- Keeps dew and dust out of a motor controller's housing, at the joint between its upper part and a removable cup.
- Datum: the housing's centre.
- The cup has a round recess, 58.4 mm across and 0.8 mm deep. The upper part's face is flat.
- The room inside is 55 mm across. At radius 26 mm and 45, 135, 225 and 315 degrees, round lugs of 3 mm radius reach into it, joined to its wall by fillets of 4.2 mm radius; an M2.5 screw passes through each.
- The screws draw the cup up until metal meets metal.
- The housing is warm in flight and cold in storage, and is opened for repairs.
- 900 a year.

Because metal meets metal, the recess sets the squeeze, not the screw torque. A 1 mm sheet in a 0.8 mm recess is pressed by 20%. I choose silicone, which stays soft in both heat and cold and can be used again after a repair.

The outside is 58.2 mm, so it drops into the recess with 0.1 mm all round. The inside follows the room and its lugs, to keep rubber away from the electronics. That leaves a ring only 1.6 mm wide. Round each 2.7 mm screw hole there is about as much.

Such narrow webs are hard on a steel-rule die, so the gasket is laser-cut from flat sheet. This also needs no tool at 900 a year.

The model, in FreeCAD:

```python
"""Pod gasket."""

import math
import FreeCAD as App
import Part
from FreeCAD import Vector

M2_5_CLEAR = 2.7
POD_ROOM_D = 55
LUG_CIRCLE_R = 26
LUG_R = 3
LUG_FILLET = 4.2
GASKET_T = 1
GASKET_SEAT_D = 58.4
LUG_ANGLES = (45, 135, 225, 315)


def polar(r, angle):
    return Vector(r * math.cos(math.radians(angle)), r * math.sin(math.radians(angle)), 0)


POD_LUGS = [polar(LUG_CIRCLE_R, a) for a in LUG_ANGLES]


def pod_room_outline():
    """The controller's room, with a lug at each cup screw."""
    room_r = POD_ROOM_D / 2
    # the fillet's centre, from the room's centre and from the lug's
    fillet_r = room_r - LUG_FILLET
    reach = LUG_R + LUG_FILLET
    spread = math.degrees(math.acos(
        (fillet_r**2 + LUG_CIRCLE_R**2 - reach**2) / (2 * fillet_r * LUG_CIRCLE_R)))

    def fillet_points(lug, angle):
        """Ends and middle of a fillet, from the room's wall to the lug."""
        centre = polar(fillet_r, angle)
        to_wall = polar(1, angle)
        to_lug = (lug - centre) * (1 / reach)
        middle = to_wall + to_lug
        middle.normalize()
        return [centre + d * LUG_FILLET for d in (to_wall, middle, to_lug)]

    edges = []
    for a, lug in zip(LUG_ANGLES, POD_LUGS):
        wall_1, mid_1, lug_1 = fillet_points(lug, a - spread)
        wall_2, mid_2, lug_2 = fillet_points(lug, a + spread)
        edges += [
            Part.Arc(wall_1, mid_1, lug_1).toShape(),
            Part.Arc(lug_1, polar(LUG_CIRCLE_R - LUG_R, a), lug_2).toShape(),
            Part.Arc(lug_2, mid_2, wall_2).toShape(),
            Part.Arc(wall_2, polar(room_r, a + 45), polar(room_r, a + 90 - spread)).toShape(),
        ]
    return Part.Face(Part.Wire(edges))


gasket = Part.makeCylinder(GASKET_SEAT_D / 2 - 0.1, GASKET_T)
gasket = gasket.cut(pod_room_outline().extrude(Vector(0, 0, GASKET_T)))
for lug in POD_LUGS:
    gasket = gasket.cut(Part.makeCylinder(M2_5_CLEAR / 2, GASKET_T, lug))

result = gasket
Part.show(result)
```
